Two of these limit the stroke of a grinder's table, one on each side of a fixed block, and the operator must be able to shift them without tools and then set them finely. Each sits on the table's front face at a T-slot with a 9 mm throat, drawn up by an M8 hand lever and a nut in the slot; from the slot's centre line, the table's top is 17 mm up, a 1.9 mm thick skirt covers the face from 8.5 mm down, and the saddle is 45 mm down, while the fixed block stands 9 to 27 mm off the face and reaches from the saddle to 1 mm above the line. The table can be pushed against the block with 70 N, grit lies everywhere, and 600 are needed a year.

The lever gives the coarse setting, and an M6 screw along the table gives the fine one, at 1 mm a turn. The screw lies 15 mm off the face and 27 mm below the slot, where its whole tip meets the block. A 30 mm screw stands 7 mm proud of the dog. Both ends of its hole are counterbored 12 x 7 mm, so the same dog serves on either side of the block. But the screw is tight only at its full 7 mm, with its head on the seat. Any other setting backs it off, and then its head can't hold it against shaking and the table's knocks. So an M4 x 6 set screw with a nylon tip presses on its thread and locks it at any setting. This sits in a tapped hole from the front face, 27 mm below the slot and midway along the dog. The hole is 9 mm deep, to the screw's axis, as at 6 mm it would only touch the side of the screw's hole. The operator eases the set screw with a 2 mm key before a fine setting, and tightens it afterwards.

The stop force acts below the clamp and tries to turn the dog: 70 x 0.027 = 1.9 N·m. An 8.8 mm tongue in the slot resists this. It is split into two lands, because the 9 mm clamp hole would cut through it anyway.

From 8 mm below the slot the back is stepped away by 6 mm, which clears the skirt.

The dog is milled from C45 flat bar, as it has flat faces and cross holes, and chrome-plated for handling.

The model, in CadQuery:

```python
"""Dog. The origin is where its clamp screw meets the table's front face."""

import cadquery as cq

CLEARANCE = {2.5: 2.9, 3: 3.4, 4: 4.5, 5: 5.5, 6: 6.6, 8: 9, 10: 11, 12: 13}
COUNTERBORE = {4: 8, 5: 9.5, 6: 11, 8: 14}
DOG_SLOT_THROAT = 9
DOG_W = 30
DOG_DEPTH = 24
DOG_NOSE = 18
DOG_SPAN = (-35, 9)
DOG_SCREW = (-15, -27)
DOG_SCREW_SINK = 7
DOG_LOCK = 4  # the nylon-tipped set screw that holds the fine setting
DOG_HEEL = -8
DOG_TONGUE = (2, DOG_SLOT_THROAT - 0.2)
DOG_TONGUE_GAP = 12.7  # the tongue stops on both sides of the clamp screw

dog = (
    cq.Workplane("XY", origin=(-DOG_DEPTH, 0, DOG_SPAN[0]))
    .box(DOG_DEPTH, DOG_W, DOG_SPAN[1] - DOG_SPAN[0], centered=(False, True, False))
    .faces(">Z")
    .edges()
    .chamfer(1)
)

heel = cq.Workplane("XY", origin=(DOG_NOSE - DOG_DEPTH, 0, DOG_SPAN[0])).box(
    DOG_DEPTH - DOG_NOSE, DOG_W, DOG_HEEL - DOG_SPAN[0], centered=(False, True, False)
)
dog = dog.cut(heel)

tongue_y = (DOG_W + DOG_TONGUE_GAP) / 4
tongue = (
    cq.Workplane("YZ")
    .pushPoints([(-tongue_y, 0), (tongue_y, 0)])
    .rect((DOG_W - DOG_TONGUE_GAP) / 2, DOG_TONGUE[1])
    .extrude(DOG_TONGUE[0])
)
dog = dog.union(tongue)

clamp_hole = cq.Workplane("YZ").circle(CLEARANCE[8] / 2).extrude(-DOG_DEPTH)
dog = dog.cut(clamp_hole)

screw_hole = (
    cq.Workplane("XZ", origin=(DOG_SCREW[0], 0, DOG_SCREW[1]))
    .circle(6 / 2)
    .extrude(DOG_W / 2, both=True)
)
dog = dog.cut(screw_hole)

# from the front face to the screw's axis, so that it opens fully into the screw's hole
lock_hole = (
    cq.Workplane("YZ", origin=(-DOG_DEPTH, 0, DOG_SCREW[1]))
    .circle(DOG_LOCK / 2)
    .extrude(DOG_DEPTH + DOG_SCREW[0])
)
dog = dog.cut(lock_hole)
for side in (-1, 1):
    sink = (
        cq.Workplane("XZ", origin=(DOG_SCREW[0], side * DOG_W / 2, DOG_SCREW[1]))
        .circle((COUNTERBORE[6] + 1) / 2)
        .extrude(side * DOG_SCREW_SINK)
    )
    dog = dog.cut(sink)

result = dog
```
